We need a support that stands on the floor of a water bath's tank and holds four rods at the right height: two 6 mm temperature bulbs and the two 8 mm legs of the heating element.

Datum: tank floor, midway between the rods; y across, z up, in mm. The undersides of all four rods are at z 16, the bulbs at y ±24 and the element's legs at y ±60. A spring strap, 30 wide, comes down over them. It is held by two M5 × 8 screws from above at y ±42 and presses each rod down with about 80 N. The strap's ends reach y ±68.

Water must circulate beneath. The part is always wet, at up to 50 °C, and much hotter beside the element if the bath runs dry. Yearly need: 1,000.

The simplest support is a bridge: a flat top with both ends folded down to the floor. It is 140 mm long, so the strap's ends lie over it, 30 mm wide like the strap, and 16 mm high. Its sides stay open, so water passes underneath.

Each screw pulls up 18 mm from the nearest rod. At the hole the top sees 80 × 18 / (23.6 × 2² / 6) = 92 N/mm² in 2 mm sheet. In 1 mm it would be about 370 and the bridge would bend, as 304 yields near 210.

The sheet is 304, laser cut and folded, then tumbled to take off the burrs and passivated for life under water. Self-clinching M5 nuts go into the two 6.4 mm holes from below, so nobody has to hold a nut inside the tank.

The model, in CadQuery:

```python
"""Lower clip; z = 0 is the top of the bridge, 16 mm above the tank floor."""

import cadquery as cq

CLINCH_HOLE = 6.4
TUBE_D = 8
TUBE_Z = 20
ELEMENT_Y = 60
BULB_Y = 24
CLIP_W = 30
BRIDGE_L = 140
BRIDGE_T = 2
BRIDGE_H = TUBE_Z - TUBE_D / 2
CLIP_SCREWS_AT = [(0, side * (BULB_Y + ELEMENT_Y) / 2) for side in (-1, 1)]

# A bridge that stands on the tank floor under element and bulbs, and carries the clamp's two nuts
floor = cq.Workplane("XY").workplane(offset=-BRIDGE_H)
inside = (
    floor.box(CLIP_W, BRIDGE_L - 2 * BRIDGE_T, BRIDGE_H - BRIDGE_T, centered=(True, True, False))
    .faces(">Z")
    .edges("|X")
    .fillet(BRIDGE_T)
)
result = (
    floor.box(CLIP_W, BRIDGE_L, BRIDGE_H, centered=(True, True, False))
    .faces(">Z")
    .edges("|X")
    .fillet(2 * BRIDGE_T)
    .cut(inside)
    .faces(">Z")
    .workplane(origin=(0, 0, 0))
    .pushPoints(CLIP_SCREWS_AT)
    .hole(CLINCH_HOLE)
)
```
